An M5 socket screw holds down a drone's rear deck, but its seat lies far below the skin. Please design what lines the way down to it, so that a key finds the head and nothing falls inside the pod.

Heights are from the ground, on the screw's axis. The nut's top is at 274 mm. A 3 mm wooden frame lies on it, up to 277. The skin's outside is at 296.6, falls about 6° toward the tail, and has a hole 16.3 across. The screw's head is 8.5 across and 5 high. It bears on a steel sleeve with a flange 12 across and 1 thick, and a barrel 7.5 across and 5 long that reaches the nut.

The sleeve takes the preload. Sun can heat the skin to 70 °C. Quantity: 200 a year.

The barrel is 5 long and the frame takes 3 of it, so the well's floor is 2 thick, from 277 to 279. The flange then rests on the floor while the barrel bears on the nut, and no plastic carries the preload.

Outside, the well is 16 across, which leaves 0.15 all round in the skin's hole. The 12.5 bore lets the 12 flange drop in and leaves a wall of 1.75. A 7.8 hole passes the barrel. The head's top lies at 285, more than 11 below the skin, with 2 of room round it.

The top is cut to the pod's own surface, so it sits flush on a skin that slopes and curves. That slanted end rules out a plain length of tube. Sintered PA12 gives it in one piece with the stepped bore, without a mould for 200 a year, and is painted like the skin.

CAD program (CadQuery, mm):

```python
"""Deck well."""

import math
import cadquery as cq

FIT = 0.3  # play of a tab, tube or wire in a hole that is cut or sintered
PLY = 3  # frames and trays of plywood; ribs of ABS, which grow with their skins
POD_ROWS = (
    (0, 2, 204, 208, 206, 0.55, 0.55),
    (3, 8, 200, 213, 206, 0.55, 0.56),
    (10, 17, 195, 221, 206, 0.55, 0.58),
    (28, 30, 187, 238, 207, 0.56, 0.62),
    (48, 40, 182, 252, 208, 0.57, 0.66),
    (84, 52, 174, 272, 209, 0.58, 0.72),
    (148, 64, 165, 297, 212, 0.6, 0.8),
    (228, 72, 159, 317, 224, 0.62, 0.85),
    (308, 75, 156, 331, 242, 0.64, 0.88),
    (388, 75, 155, 335, 256, 0.66, 0.9),
    (468, 75, 158, 333, 261, 0.66, 0.9),
    (548, 74, 163, 327, 262, 0.66, 0.9),
    (648, 70, 170, 319, 261, 0.66, 0.88),
    (748, 63, 177, 309, 259, 0.64, 0.86),
    (848, 53, 186, 299, 255, 0.62, 0.8),
    (948, 42, 200, 289, 251, 0.6, 0.7),
    (1048, 31, 216, 279, 247, 0.56, 0.56),
)
POD = (POD_ROWS, 4, 2)  # rows, the sides' lean from the crease, the keel's vee
DECK_Z = 274  # hatch, wing saddle and rear deck lift off above this level
DECK_SCREW_X = 872
POST_D, POST_BORE, POST_SEAT_Z = 16, 12.5, 279  # wells of the M5 screws
LIMITER_D = 7.5


def between(rows, x):
    """The row at x, on curves that pass through the given rows and never overshoot them."""
    k = min(max(sum(row[0] <= x for row in rows) - 1, 0), len(rows) - 2)
    step = rows[k + 1][0] - rows[k][0]
    t = (x - rows[k][0]) / step

    def slope(i, column):
        p, q = ((rows[j + 1][column] - rows[j][column]) / (rows[j + 1][0] - rows[j][0]) for j in (max(i - 1, 0), min(i, len(rows) - 2)))
        return 2 * p * q / (p + q) if p * q > 0 else 0

    return [(1 + 2 * t) * (1 - t) ** 2 * a + t * (1 - t) ** 2 * step * slope(k, c) + t * t * (3 - 2 * t) * b + t * t * (t - 1) * step * slope(k + 1, c) for c, (a, b) in enumerate(zip(rows[k], rows[k + 1]))]


def quarter(body, x, way):
    """Control points (y, z) of a body's section at x, from its widest line up (way 1) or down."""
    rows, lean, keel = body
    row = between(rows, x)
    half, bottom, top = row[1:4]
    mid, end, full, vee = (row[4], top, row[5], 0) if way > 0 else (row[4], bottom, row[6], keel)
    rise = full * (end - mid)
    return [(half, mid), (half - abs(rise) * math.tan(math.radians(lean)), mid + rise), (full * half, end + full * half * math.tan(math.radians(vee))), (0, end)]


def ring(body, x):
    """A body's whole section at x."""
    curves = [[cq.Vector(x, side * y, z) for y, z in quarter(body, x, way)][:: side * way] for side, way in ((1, 1), (-1, 1), (-1, -1), (1, -1))]
    return cq.Wire.assembleEdges([cq.Edge.makeBezier(points) for points in curves])


def hull(body, count=34, crowd=1.7):
    """The solid of a pod or boom. The sections crowd toward the nose."""
    first, last = body[0][0][0], body[0][-1][0]
    stations = [first + (last - first) * (k / count) ** crowd for k in range(count + 1)]
    return cq.Workplane(obj=cq.Solid.makeLoft([ring(body, x) for x in stations]))


def rod(d, z):
    """A cylinder on the deck screw's axis, from level z up past the skin."""
    return cq.Workplane("XY", origin=(DECK_SCREW_X, 0, z)).circle(d / 2).extrude(400 - z)


result = (
    rod(POST_D, DECK_Z + PLY)
    .intersect(hull(POD))
    .cut(rod(POST_BORE, POST_SEAT_Z))
    .cut(rod(LIMITER_D + FIT, DECK_Z))
)
```
